Compressed air for a robot's gripper changes here from a short loop off the regulator to the long hose along the forearm. The part anchors both hose ends.

From the middle of its mounting place:
- It rests on a 4 mm steel bar, with clear space 60 mm either way along the bar and 30 mm across
- Two M5 threads, 14 mm deep, lie behind the bar at (12, 14) and (−12, −14), x along the bar
- Both hoses are 10 mm outside and 7 mm inside, with push-in fittings M12x1 whose thread is 9 mm long and whose hexagon is 17 mm
- One hose arrives square to the bar, the other leaves along it
- Air at 0.5 MPa, no narrower passage than the hoses
- Moves with the arm; 200 a year

Two threaded ports at right angles, joined inside, need only a solid block and a few drilled holes. It is sawn 80 mm long from 40 mm square 6061 bar and anodised, so the outer faces need no milling.

A 9 mm gallery runs in from one end, 70 mm deep, wider than the hose's 7 mm bore. The port for the leaving hose is tapped M12x1 at its mouth. The second port enters from the top, 26 mm from the middle toward the closed end, and meets the gallery. No cross hole has to be plugged.

The two 5.5 mm screw holes pass right through on the diagonal, 14 mm either side of the gallery, which leaves 6.7 mm of wall. M5x55 screws clamp block and bar together and reach 11 mm into the threads behind.

The model, in OpenSCAD:

```openscad
// Air block.

$fn = 96;
eps = 0.01;

size = [80, 40, 40];
ports = [-26];
port_d = 12;
pitch = 1;
port_depth = 14;
end_port_depth = 11;
gallery_d = 9;
gallery_z = size[2] - 20;
screw_clear = 5.5;  // M5
block_screws = [for (s = [1, -1]) [s * 12, s * (size[1] / 2 - 6)]];

// Holes go down from z = 0; the depth leaves out the drill's tip.
module drill(d, depth) {
    rotate_extrude()
        polygon([[0, eps], [d / 2, eps], [d / 2, -depth], [0, -depth - 0.3 * d]]);
}

// Thread at its outer diameter, above the hole drilled for the tap.
module tap(d, depth, pitch) {
    core = d - pitch;
    deep = depth + 3 * pitch;
    rotate_extrude()
        polygon([
            [0, eps], [d / 2, eps], [d / 2, -depth],
            [core / 2, -depth], [core / 2, -deep], [0, -deep - 0.3 * core]
        ]);
}

// Ports on top, joined by a gallery with a port at its mouth.
module air_cuts() {
    translate([size[0] / 2, 0, gallery_z])
        rotate([0, 90, 0]) {
            drill(gallery_d, size[0] / 2 - ports[0] + 4);
            tap(port_d, end_port_depth, pitch);
        }

    translate([0, 0, size[2]]) {
        for (x = ports)
            translate([x, 0, 0])
                tap(port_d, port_depth, pitch);
        for (p = block_screws)
            translate(p)
                drill(screw_clear, size[2] + 1);
    }
}

difference() {
    translate([-size[0] / 2, -size[1] / 2, 0])
        cube(size);
    air_cuts();
}
```
